- Holds one drive motor of a small wheeled robot to its floor plate, in line with the wheel's axle.
- Datum: floor surface, shaft line, and the motor's front face. "Ahead" is toward the wheel.
- Motor: 42 mm in diameter, 100 long behind its face, 0.7 kg; shaft 27.06 above the floor; pilot 25 mm; four M4 threads on a circle of 35, at 45 degrees.
- Floor: two M4 threads, 36 apart, 19 ahead of the face.
- A coupling of 25 mm turns on the shaft line from 10 to 40 ahead of the face. It evens out small errors of alignment.
- Loads: 2.2 N m about the shaft; jolts of 20 g along the direction of travel.
- The floor screws are driven from above with the motor in place.
- Dry, gritty surroundings; 600 a year.

An L of 3.04 mm steel does this with one laser-cut blank and one bend, and needs no tool of its own. Steel is three times as stiff as aluminium of the same gauge.

The foot points ahead, under the coupling, because under the motor its screws would be out of reach. Its holes lie 18 mm to each side, so a driver passes the 12.5 mm radius of the coupling. The upright is 52 x 52 mm, which backs the whole motor face. Its 25.2 mm hole centres the pilot, and the four 4.5 mm holes only clamp.

In a 20 g jolt the motor's mass, 50 mm behind the face, twists the upright with 0.7 x 196 x 0.05 = 7 N m. Just above the bend that gives 3 x 7,000 / (52 x 3.04²) = 44 MPa of shear, which mild steel bears. The bend's inner radius is one thickness. Zinc keeps off rust.

The model, in CadQuery:

```python
"""Motor bracket. The motor lies against y = 0 and the foot points to -y."""

import cadquery as cq

AXLE_Z = 50
CLEARANCE = 15
SIDES = (1, -1)  # left, right
GAP = 0.2  # the pilot's play in its hole, on the diameter
CLEAR = {2: 2.4, 2.5: 2.9, 3: 3.4, 4: 4.5, 5: 5.5, 6: 6.6}  # ISO 273
FLOOR_T = 7.94
WALL_T = 3.04
FLOOR_Z = CLEARANCE + FLOOR_T
MOTOR_PILOT = 25
MOTOR_PCD = 35
BRACKET_W, BRACKET_H, BRACKET_FOOT, BRACKET_HOLES = 52, 52, 28, (18, 19)
FORK_HALF = AXLE_Z - FLOOR_Z


def folded(t):
    """The bracket's sheet, bent at an inner radius of one thickness."""
    return (
        cq.Workplane("YZ")
        .polyline([(0, BRACKET_H), (0, 0), (-BRACKET_FOOT, 0), (-BRACKET_FOOT, t), (-t, t), (-t, BRACKET_H)])
        .close()
        .extrude(BRACKET_W / 2, both=True)
        .edges(cq.selectors.NearestToPointSelector((0, 0, 0)))
        .fillet(2 * t)
        .edges(cq.selectors.NearestToPointSelector((0, -t, t)))
        .fillet(t)
    )


bracket = (
    folded(WALL_T)
    .copyWorkplane(cq.Workplane("XY"))
    .pushPoints([(way * BRACKET_HOLES[0], -BRACKET_HOLES[1]) for way in SIDES])
    .circle(CLEAR[4] / 2)
    .cutBlind(WALL_T)
    .copyWorkplane(cq.Workplane("XZ", origin=(0, 0, FORK_HALF)))
    .circle((MOTOR_PILOT + GAP) / 2)
    .cutBlind(WALL_T)
    .copyWorkplane(cq.Workplane("XZ", origin=(0, 0, FORK_HALF)))
    .polarArray(MOTOR_PCD / 2, 45, 360, 4)
    .circle(CLEAR[4] / 2)
    .cutBlind(WALL_T)
)

result = bracket
```
